- Job: close the front of a mowing robot's sheet-steel body and of both front fenders, and hold two lamps.
- Datum: x rearward from the bonnet's front edge, y from the centre line, z from the ground.
- The bonnet's edge runs straight across at x 0, z 370 between y ±204, then back to x 31, y ±320, z 382.
- Body sides: y ±320, front edges at x 31, down to z 207.
- Fender tops run on from there to x 59, y ±424, z 371; their outer skirts are 23 mm deep.
- Lamps: 116 × 32 mm, upright, centred at y ±297, z 278, facing square to the swept-back corners. Each has two M3 screws 102 mm apart and a 4 mm lead in its middle.
- The battery bay's wall stands at x 99.
- Rain, brush and light knocks; it is seen first, so seams must not show.
- Yearly need: 100.

The bonnet's edge sets three flat faces: a middle 408 mm wide and two corners swept back 15°. One laser-cut blank of 1.5 mm DC01 with two 15° bends makes all three, so no seam crosses the front.

Each corner face runs on past the body's side to y 424. There it also closes the fender's open end, tapering from 57 mm deep at the body to the skirt's 23 mm, and saves a separate piece. The lower edge is at z 244 in the middle and falls to 207 at the body's sides.

Each lamp gets an 8 mm hole for its lead and two 4.2 mm holes for M3 clinch nuts, since the sheet is too thin to tap. The outer edges are welded to bonnet, sides and fenders, ground smooth and painted with them.

The model, in OpenSCAD:

```openscad
// Nose. Millimetres; x to the rear, z up from the ground. The origin lies 509 behind the bonnet's front edge, so the brief's x 0 is x -509 here.

$fn = 96;
eps = 0.01;

SKIN = 1.5;
BEND_R = 1.5;
BODY_Y = 320;
ROOF_Z = 403;
NOSE_X = -509;
NOSE_Y = 204;
NOSE_CREASE_X = -424;
NOSE_SLOPE = 21;
NOSE_SWEEP = 15;
CHIN_Z = 244;
CHEEK_Z = 207;
FRONT_WING_Y = 424;
FRONT_WING_Z = 371;
WING_ROOT_DEPTH = 57;
WING_TIP_DEPTH = 23;
LAMP_Y = 297;
LAMP_Z = 278;
LAMP_PITCH = 102;
LAMP_HOLE = 8;
CLINCH = 4.2;  // shank

function roof_z(x) = ROOF_Z - max(NOSE_CREASE_X - x, 0) * tan(NOSE_SLOPE);
function nose_x(y) = NOSE_X + (abs(y) - NOSE_Y) * tan(NOSE_SWEEP);

FRONT_ROOT_Z = roof_z(nose_x(BODY_Y));
top = roof_z(NOSE_X);
back = (BEND_R + SKIN) * tan(NOSE_SWEEP / 2);  // from the sharp corner to the start of the bend

// distance from the crease, measured along the corner facet
function along(y) = (y - NOSE_Y) / cos(NOSE_SWEEP);

// plan of the bend at radius r, from the face round to the corner facet
function bend(r) = [for (i = [0:6]) let (a = NOSE_SWEEP * i / 6)
    [NOSE_X + BEND_R + SKIN - r * cos(a), NOSE_Y - back + r * sin(a)]];

// half of the face, with its bend
module face() {
    outer = bend(BEND_R + SKIN);
    inner = bend(BEND_R);
    lap = eps * [sin(NOSE_SWEEP), cos(NOSE_SWEEP)];
    translate([0, 0, CHIN_Z])
        linear_extrude(top - CHIN_Z)
            polygon(concat(
                [[NOSE_X, -eps]], outer, [outer[6] + lap, inner[6] + lap],
                [for (i = [6:-1:0]) inner[i]], [[NOSE_X + SKIN, -eps]]
            ));
}

module corner() {
    translate([NOSE_X, NOSE_Y, 0])
        rotate([90, 0, 90 - NOSE_SWEEP])
            linear_extrude(SKIN)
                difference() {
                    polygon([
                        [0, top],
                        [along(BODY_Y), FRONT_ROOT_Z],
                        [along(FRONT_WING_Y), FRONT_WING_Z],
                        [along(FRONT_WING_Y), FRONT_WING_Z - WING_TIP_DEPTH],
                        [along(BODY_Y), FRONT_ROOT_Z - WING_ROOT_DEPTH],
                        [along(BODY_Y), CHEEK_Z],
                        [0, CHIN_Z]
                    ]);
                    // room for the bend
                    translate([-1, 0])
                        square([back + 1, ROOF_Z]);
                    // lamp
                    translate([along(LAMP_Y), LAMP_Z]) {
                        circle(d = LAMP_HOLE);
                        for (s = [-1, 1])
                            translate([0, s * LAMP_PITCH / 2])
                                circle(d = CLINCH);
                    }
                }
}

module nose() {
    for (side = [0, 1])
        mirror([0, side, 0]) {
            face();
            corner();
        }
}

nose();
```
